Background: a servo's second gear turns between two bronze bushes and drives the third wheel. Datum: thrust face of the lower bush, z = 0.

- Bush bores 2.5 mm, each 2.2 mm deep; the upper thrust face is at z = 5.15. The upper bush comes off with the case.
- Third wheel: 36 teeth, module 0.4, shift −0.275, 9.45 mm away, z = 2.35 to 4.85; reduction about 3.3.
- The second wheel, which drives this part, is fixed to it from z = 0.2 to 2.1. Its hole is toothed, 3.9 mm across inside its teeth and open to 4.7 mm between them, up to z = 1.1, and a round 5.2 mm bore above, chamfered to 5.6 mm at its mouth.
- 0.48 N m at stall; about 160 N on the upper bush.
- Up to 1,660 rpm, greased, reversing constantly.
- 1,500 pieces a year.

Eleven teeth at module 0.4 have a root circle of only 3.72 mm. Bored for a 3 mm pin, the pinion would keep 0.36 mm of wall, so it is cut on its own shaft and the shaft turns. It is 16MnCr5, turned with both journals, hobbed and case-hardened. Journals and wheel seat are ground last.

The journals are 2.485 mm, with 0.015 mm of play in the bushes, and 2.2 mm long. At the upper one 160 N x 1.1 mm / 1.51 mm³ gives 117 MPa, which is low for this steel. The body is 5.05 mm long and leaves 0.1 mm of end play.

The lower teeth are turned down to 4.5 mm to enter the wheel's toothed hole, so that their flanks take the torque. Their root fillets begin at 4.13 mm, so they do not go into a hole whose teeth reach in to 3.9 mm: these foul the fillets by about 0.05 mm on each side. The wheel's designer is therefore asked to open the hole from 3.9 to 4.15 mm inside its teeth before the parts are made, and the pinion keeps its full root fillets; the flanks that remain, 11 x 0.175 mm x 0.9 mm, then bear 222 N at stall, or 128 MPa, which is low for hardened steel. The next millimetre is ground to 5.21 mm on the tips and centres the wheel. Full teeth, 5.52 mm across, begin above it, within the bore's 5.6 mm chamfer, so the wheel stops against the step under the seat, at z = 1.1.

CAD program (build123d, mm):

```python
"""Second pinion. Cut on its own shaft, whose two journals turn in bushes"""

import math
from build123d import *

STAGES = ((0.3, 9, 49), (0.3, 15, 48), (0.4, 11, 36), (0.5, 13, 33))
PRESSURE_ANGLE, ROOT_ROUND = 20, 0.3
SHIFT = 0.4
PINIONS = [dict(module=module, teeth=teeth, shift=SHIFT) for module, teeth, _ in STAGES]
STUBS = {1: (4.8, 4.2), 2: (4.5, 4.15), 3: (6.9, 5.9)}  # a pinion's turned-down end, and its wheel's pilot hole; the second wheel's is the size asked for, to clear the root fillets
SEATS = {2: 5.2, 3: 7.5}
SEAT_L = 1
PRESS = 0.01
JOURNAL_PLAY = 0.015
END_PLAY = 0.05
LEAD_IN = 0.3
MOTOR_PINION_L = 1.3
WHEEL_1_Z, WHEEL_1_T, PINION_1_L = 23.8, 1, 2.95
PINION_2_Z = 29.2
DOME_Z = 31.3
WHEEL_3_Z, WHEEL_3_T, HUB_H = 31.55, 2.5, 0.2  # its pinion stands proud as a hub, which keeps the wheel's teeth off the second pinion's upper bush
TRAIN_Z = WHEEL_3_Z + WHEEL_3_T + HUB_H
PINION_3_Z = WHEEL_1_Z + PINION_1_L + END_PLAY
EDGE = 0.2
JOURNAL_D = 2.5
JOURNAL_L = 2.2


def polar(radius, angle, x=0):
    return x + radius * math.cos(math.radians(angle)), radius * math.sin(math.radians(angle))


def tip_diameter(module, teeth, shift):
    return module * (teeth + 2 + 2 * shift)


def gear_outline(module, teeth, shift, thin=0, tip_d=None, pilot_d=None):
    """Involute teeth with rounded roots, the first one on +x. With a pilot hole's diameter."""
    alpha, pitch_r = math.radians(PRESSURE_ANGLE), module * teeth / 2
    base_r, tip_r = pitch_r * math.cos(alpha), (tip_d or tip_diameter(module, teeth, shift)) / 2
    root_r = pilot_d / 2 if pilot_d else pitch_r - module * (1.25 - shift)
    thickness = module * (math.pi / 2 + 2 * shift * math.tan(alpha)) - thin

    def flank(r, side, wider=0):
        roll = math.acos(min(base_r / r, 1))
        half = thickness / (2 * pitch_r) + math.tan(alpha) - alpha - math.tan(roll) + roll + wider / r
        return polar(r, side * math.degrees(half))

    foot_r = max(base_r, root_r + ROOT_ROUND * module * (-0.1 if pilot_d else 1.3))
    with BuildSketch() as tooth:
        with BuildLine():
            ThreePointArc(flank(tip_r, 1), (tip_r, 0), flank(tip_r, -1))
            for side in (1, -1):
                face = ThreePointArc(*[flank(r, side) for r in (tip_r, 0.55 * foot_r + 0.45 * tip_r, foot_r)])
                if not pilot_d:
                    face = TangentArc(face @ 1, flank(root_r - 0.01 * module, side, ROOT_ROUND * module), tangent=face % 1)
                Polyline(face @ 1, flank(0.9 * root_r, side), (0, 0))
        make_face()
    with BuildSketch() as outline:
        Circle(root_r)
        with PolarLocations(0, teeth):
            add(tooth.sketch)
    return outline.sketch


def half_section(*points):
    """A section through the axis, as (diameter, z), to be revolved."""
    with BuildSketch(Plane.XZ) as section:
        Polygon(*[(d / 2, z) for d, z in points], align=None)
    return section.sketch


PINION_SIZES = {0: (MOTOR_PINION_L, 0), 1: (PINION_1_L, WHEEL_1_T), 2: (TRAIN_Z - PINION_2_Z, DOME_Z - SEAT_L - PINION_2_Z),
                3: (TRAIN_Z - PINION_3_Z, WHEEL_3_T + HUB_H - SEAT_L)}


def pinion_profile(k):
    """Pinion k as turned, from the end that enters its wheel, as (diameter, z)."""
    (length, stub_l), tip_d, edge = PINION_SIZES[k], tip_diameter(**PINIONS[k]), EDGE / 2
    if not stub_l:
        return [(tip_d - 2 * edge, 0), (tip_d, edge), (tip_d, length)]
    stub_d = STUBS[k][0]
    seat = [(SEATS[k] + PRESS, stub_l), (SEATS[k] + PRESS, stub_l + SEAT_L)] if k in SEATS else []
    steps = [(stub_d - 2 * EDGE, 0), (stub_d, EDGE), (stub_d, stub_l), *seat]
    return [*steps, (tip_d, steps[-1][1]), (tip_d, length)]


def pinion(k):
    length = PINION_SIZES[k][0]
    with BuildPart() as part:
        revolve(half_section((0, 0), *pinion_profile(k), (0, length)))
        extrude(gear_outline(**PINIONS[k], tip_d=tip_diameter(**PINIONS[k]) + PRESS), length, mode=Mode.INTERSECT)
    return part.part


length, d = PINION_SIZES[2][0], JOURNAL_D - JOURNAL_PLAY
with BuildPart() as part:
    with Locations((0, 0, length / 2)):
        Cylinder(d / 2, length + 2 * JOURNAL_L)
    chamfer(part.edges().filter_by(GeomType.CIRCLE), LEAD_IN)
    add(pinion(2))

result = part.part
```
